Cooling air enters a power cabinet through four perforated covers on its doors. Behind each one we need a dust filter that maintenance can change from the back of the open door, leaving the cover in place.

- The cover's face leans 10.1° from upright. Behind it there is 465 mm between the end walls and 165 mm, measured upright, between top and underside.
- The bars of a removable retainer lie 8 mm behind the face and parallel to it. They reach over the middle 320 x 95 mm only.
- The face has 192 square holes of 12 mm, in a central field 425 mm wide and 137 mm high along the slope. No air may bypass the filter.
- The only way in and out is an opening of 390 x 102 mm in the door leaf.
- Air flow is 300 m³/h through each cover, from a factory hall at 0 to 40 °C.
- 800 pieces a year.

A filter that covers a field 425 mm wide cannot pass flat through a 390 mm opening. It has to be soft enough to fold and spring back, so I use a plain mat of open-cell foam without a frame.

It fills the space behind the face. Along the slope that space measures 165 / cos 10.1° = 167.6 mm, and the mat's thickness takes up 8 x tan 10.1° = 1.4 mm of it. A height of 166 mm just fits. A mat of 464 x 166 mm would go in without pressing anywhere, and overlap the holes by 19 mm at each side and at least 13 mm above and below. That alone would not stop air from slipping round its edges: the flow pushes the mat back off the face, the bars hold only its middle, and 1 mm of the width would stay open. I therefore cut the mat to 469 x 170 mm, about 4 mm more than the space each way, so that its edges press on the walls all round.

At 8 mm thick it fits between face and retainer without being squeezed. Air meets it at 300 / 3,600 / (192 x 0.012²) = 3 m/s.

The outline is a rectangle with 4 mm corners, which a simple steel-rule die cuts in one stroke.

CAD program (CadQuery, mm):

```python
"""Filter mat."""

import cadquery as cq

MAT_W, MAT_H, MAT_T, MAT_R = 469, 170, 8, 4  # about 4 wider and higher than its space, so that its edges press on the walls

result = (
    cq.Workplane("XY")
    .box(MAT_W, MAT_H, MAT_T)
    .edges("|Z")
    .fillet(MAT_R)
    .translate((0, 0, -MAT_T / 2))
)
```
